A carriage with batteries slides along a glider's hull on a round shaft, moved by a 12 mm lead screw. This part joins the carriage to the screw's nut, and it's also all that keeps the carriage from turning.

Datum: the carriage plate's rear face, 85 mm below the shaft. The plate is 8 mm thick, with four 4.5 mm holes on a 26 mm circle. Behind it stands a fixed acetal plate, 20 mm thick, with a slot 34.3 mm wide; its front face is 40 to 160 mm away as the carriage travels. The screw's free end lies 10 mm ahead of that face, and the screw's bearing housing begins 160 mm behind it.

The nut has an 18 mm body, 22 long, and a 34 mm flange, 5 thick, with four 4.5 mm clearance holes on a 26 mm circle. Loads: 1,100 N along the screw, 32 N m about the shaft. Dry, unlubricated. Four a year.

Travel sets the length. With the carriage farthest away, the screw's end is 150 mm from it, and the nut's 22 mm must still be full of thread, so the nut's flange must seat at 172 mm or more. At 174 mm it does, and tube and flange still reach 19 mm into the slotted plate. At the near end the flange stops 21 mm short of the bearing housing.

The outside is 34 mm, a sliding fit with 0.3 mm play in the slot, and flush with the nut's flange. The 32 N m gives 32 / 0.085 = 376 N sideways. At about 170 mm from the carriage that bends the tube with 64 N m, or 17 MPa, so aluminium 6061-T6 will do.

It is turned from drawn tube. The 16 mm bore clears the screw, which runs inside for most of the length when the carriage is near. A pocket 18.1 mm across and 24 deep takes the nut's body. Both ends have four M4 threads, 10 mm deep.

The model, in CadQuery:

```python
"""Nut tube."""

import cadquery as cq

PITCH = {3: 0.5, 4: 0.7, 5: 0.8, 6: 1, 8: 1.25, 10: 1.5}
NUT_D = 18
NUT_PCD = 26
NUT_TUBE_D, NUT_TUBE_L = 34, 174


def tapped(places, d, depth):
    """A blind metric thread; the core hole goes three pitches deeper."""
    pitch = PITCH[d]
    return places.cboreHole(round(d - pitch + 0.001, 1), d, depth, depth=depth + 3 * pitch)


def make_nut_tube():
    """Holds the lead nut away from the carriage, and keeps the carriage from turning."""
    pipe = (
        cq.Workplane("XY")
        .circle(NUT_TUBE_D / 2)
        .extrude(NUT_TUBE_L)
        .faces("<Z or >Z")
        .edges()
        .chamfer(0.5)
        .faces(">Z")
        .workplane(origin=(0, 0, NUT_TUBE_L))
        .cboreHole(16, NUT_D + 0.1, 24)
    )
    for end, z in (("<Z", 0), (">Z", NUT_TUBE_L)):
        places = pipe.faces(end).workplane(origin=(0, 0, z)).polarArray(NUT_PCD / 2, 45, 360, 4)
        pipe = tapped(places, 4, 10)
    return pipe


result = make_nut_tube()
```
